- Covers a benchtop centrifuge's control panel, so that it can be wiped with 70% ethanol. Fingers work eight keys and a touch dial through it; two displays stay in view.
- Datum: panel centre on the floor of the recess it lies in; x right, y up the slope, z outward.
- Recess: 0.28 mm deep. Straight top edge at y = 31, about 230 mm wide; the lower edge waves between y = -32 and -45.
- Key stems: 3.5 mm across, up to z = 0.5 through 12 mm holes, travel 0.25 mm at 2 to 4 N. At y = -20.5: x = -82, -59, -14, 32. At y = 0 and 20.5: x = 32, 100.
- Dial well: centre (66, 0), floor 42.2 mm across, 0.6 mm deep.
- Clear panes, flush with the recess floor: 58 x 36 mm at (-75.5, 9), 42 x 36 mm at (-14, 9). Visible areas: 45 x 23 and 29 x 23 mm.
- 2,000 a year.

The cover must give under a fingertip and still keep liquid off the switches, so it is one polyester sheet, formed and then trimmed on a router. PET stands alcohol and repeated flexing. At 0.28 mm it fills the recess's depth, and its outer edge doesn't stand up to catch a cloth. It has 0.3 mm of play at the top and sides and about 0.45 mm along the lower edge, and is glued down.

Each key is a raised, flat-topped button, 16 mm across its foot and 0.6 mm high inside. That leaves 0.1 mm above the stem, so the foil doesn't preload the switch. The foot lies outside the 12 mm hole, on solid panel.

The dial is sunk by 0.6 mm and 42 mm across its floor, so a finger can follow its edge. Buttons and dial have 45-degree flanks, which release from the forming tool.

The windows are cut to the visible areas. Around each, 6.5 mm of foil laps onto the pane and covers the joint between pane and panel.

The model, in build123d:

```python
"""Panel foil."""

import math
from functools import cache
from build123d import *

HEM = 9
BAND = 45
RIDGE = 226
HALF, HALF_Y = 119, -151  # half the width at the lid's front corners
TAPER, DRAFT = 3.1, 0.5  # the sides spread to the rear and downward
BACK_Y = 145
FRONT_Z, FRONT_LEAN, CHIN = 160, 2.5, 7.5  # the front overhangs, and its foot is tucked in
CORNER = [(120.4, -135), (117.5, -178), (114.5, -197), (107.5, -211), (96, -218.5)]  # plan of a front corner at FRONT_Z
WAVE = [(-73, -223), (-48, -224.5), (-25, -222.5), (0, -218.5), (33, -216), (65, -217.5), (86, -219.5)]  # and between the corners
PANEL_AT, PANEL_SLOPE = (0, -193.5, 193.5), 51
FOIL, FOIL_TOP, FOIL_MARGIN, EMBOSS = 0.28, 31, 2.8, 0.6
KEY_D = 16
KEY_ROW = 20.5
KEYS = [(-82, -KEY_ROW), (-59, -KEY_ROW), (-14, -KEY_ROW), (32, -KEY_ROW), (32, 0), (32, KEY_ROW), (100, 0), (100, KEY_ROW)]
DIAL, DIAL_D = (66, 0), 42
SPEED_AT, SPEED_W, TIME_AT, TIME_W, WINDOW_H = (-75.5, 9), 45, (-14, 9), 29, 23
WINDOWS = [(SPEED_AT, SPEED_W), (TIME_AT, TIME_W)]
LOW, HIGH = (Align.CENTER, Align.CENTER, Align.MIN), (Align.CENTER, Align.CENTER, Align.MAX)


def sin(degrees): return math.sin(math.radians(degrees))


def cos(degrees): return math.cos(math.radians(degrees))


def tan(degrees): return math.tan(math.radians(degrees))


def half_width(y, z): return HALF + (y - HALF_Y) * tan(TAPER) + (RIDGE - z) * tan(DRAFT)


PANEL = Plane(PANEL_AT, (1, 0, 0), (0, -sin(PANEL_SLOPE), cos(PANEL_SLOPE)))


def plan(z, inset, tuck=0):
    """The housing's outline at a height."""
    points, shift = [(-x, y) for x, y in CORNER] + WAVE + CORNER[::-1], (FRONT_Z - z) * tan(FRONT_LEAN) + tuck
    steps = [sum(math.dist(*pair) for pair in zip(points[:k], points[1:])) for k in range(len(points))]
    spread = half_width(CORNER[0][1] + shift, z) / CORNER[0][0]
    points = [Vector(x * spread, y + shift, z) for x, y in points]
    ends = [Vector(sin(TAPER), -cos(TAPER)), Vector(sin(TAPER), cos(TAPER))]
    outer = Edge.make_spline(points, ends, parameters=steps, scale=False)
    inward = [Vector(0, 0, 1).cross(outer.tangent_at(p)) * inset for p in points]
    front = Edge.make_spline([p + n for p, n in zip(points, inward)], ends, parameters=steps, scale=False)
    rear = [front @ k + Vector(s * tan(TAPER), 1) * (BACK_Y + 20 - (front @ k).Y) for k, s in ((1, 1), (0, -1))]
    return Face(Wire([front, *Wire.make_polygon([front @ 1, *rear, front @ 0], close=False).edges()]))


@cache
def hull(inset):
    with BuildPart() as body:
        loft([plan(HEM, inset, CHIN), plan(BAND, inset), plan(RIDGE + 5, inset)], ruled=True)
    return body.part


@cache
def foil_outline(margin):
    with BuildPart() as front:
        add(PANEL.to_local_coords(hull(margin)))
        split(bisect_by=Plane.XY, keep=Keep.BOTTOM)
    with BuildSketch() as outline:
        add(front.faces().filter_by(Plane.XY))
        with Locations((0, FOIL_TOP + FOIL_MARGIN - margin)):
            Rectangle(300, 60, align=LOW[1:], mode=Mode.SUBTRACT)
    return outline.sketch


with BuildPart() as foil:
    with BuildSketch():
        add(foil_outline(FOIL_MARGIN + 0.3))
        for at, width in WINDOWS:
            with Locations(at):
                RectangleRounded(width, WINDOW_H, 1, mode=Mode.SUBTRACT)
    extrude(amount=FOIL, dir=(0, 0, 1))
    for z, mode in ((FOIL, Mode.ADD), (0, Mode.SUBTRACT)):  # raised keys and the sunken dial
        with Locations([(*at, z) for at in KEYS]):
            Cone(KEY_D / 2, KEY_D / 2 - EMBOSS, EMBOSS, align=LOW, mode=mode)
        with Locations((*DIAL, FOIL - z)):
            Cone(DIAL_D / 2, DIAL_D / 2 + EMBOSS, EMBOSS, align=HIGH, mode=mode)

result = foil.part
```
